Two driven wheels move a 2.3 kg cleaning robot over wet and dry hard floors. Design the tyre; widths are from the hub's flange, outward.
- Hub: an ABS drum 56.2 mm across and 17.5 mm wide, with a 58 mm flange at its inner end. Twelve ribs, 2 mm wide and 0.7 mm high, run along it and stop 3 mm short of the outer end.
- The floor is 32.5 mm below the axle.
- Room: an arch of 35.5 mm radius above, and a gear case 20.7 mm from the flange.
- Load 6.1 N, at times 23 N. It has to push with 2.75 N at the normal load, and climb 15 mm door sills.
- Drive torque 0.15 N m, 0.5 N m at peak.
- No marks on floors.
- 200,000 a year.

Pushing 2.75 N under 6.1 N takes a friction of 0.45, so the tread must be soft. I choose TPE and mould it straight round the hub, which saves stretching on and gluing 200,000 tyres.

The hub's twelve ribs lock into it. At 0.5 N m they share 0.5 / 0.0284 = 18 N, or 1.5 N each, so the tyre cannot creep round. They don't keep it from sliding off the drum's outer end, toward which the drum tapers. The TPE must therefore be a grade that bonds to ABS in the mould; an ordinary one does not.

The band is about 2.2 mm thick on the drum, and blocks of another 2.2 mm bring it to 65 mm across. The blocks give edges to catch a sill. There are 18 in each of two rows, 5.4 mm long at the tread on a pitch of 11.3 mm. One row is turned by half a pitch, so its blocks stand opposite the other's gaps and the wheel runs evenly.

The mould parts between the rows, and each half draws off sideways.

CAD program (CadQuery, mm):

```python
"""Tyre. z runs outward along the axle from the robot's middle; the hub's flange ends at z = 88.8, where the tyre begins."""

import cadquery as cq

FINE_DRAFT = 0.6
TYRE_R, TYRE_BASE, TYRE_IN, TYRE_W, BLOCKS, BLOCK_W = 32.5, 30.3, 88.8, 17.5, 18, 5.6
HUB_R = 28
HUB_RIBS = 12


def hub_rim():
    """What the tyre is moulded on: a drum with ribs that carry the torque."""
    plane = cq.Workplane("XY", origin=(0, 0, TYRE_IN))
    drum = plane.circle(HUB_R + 0.1).extrude(TYRE_W, taper=FINE_DRAFT)
    ribs = (
        plane.polarArray(HUB_R - 0.1, 0, 360, HUB_RIBS)
        .rect(1.8, 2)
        .extrude(TYRE_W - 3, taper=FINE_DRAFT)
    )
    return drum.union(ribs)


mid = TYRE_IN + TYRE_W / 2
middle = cq.Workplane("XY", origin=(0, 0, mid))
block = middle.polyline([
    (TYRE_BASE - 1, -BLOCK_W / 2 - 0.5),
    (TYRE_R + 1, -BLOCK_W / 2 + 0.3),
    (TYRE_R + 1, BLOCK_W / 2 - 0.3),
    (TYRE_BASE - 1, BLOCK_W / 2 + 0.5),
]).close().extrude(TYRE_W / 2, taper=FINE_DRAFT)

# One row of blocks, narrowing from the middle of the tread to its side
row = middle.circle(TYRE_BASE).extrude(TYRE_W / 2, taper=FINE_DRAFT)
for k in range(BLOCKS):
    row = row.union(block.rotate((0, 0, 0), (0, 0, 1), 360 * k / BLOCKS))
row = row.intersect(middle.circle(TYRE_R).extrude(TYRE_W / 2, taper=FINE_DRAFT))

# The outer row is turned by half a block spacing
inner_row = row.mirror("XY", (0, 0, mid))
outer_row = row.rotate((0, 0, 0), (0, 0, 1), 180 / BLOCKS)
tyre = inner_row.union(outer_row).cut(hub_rim())

result = tyre
```
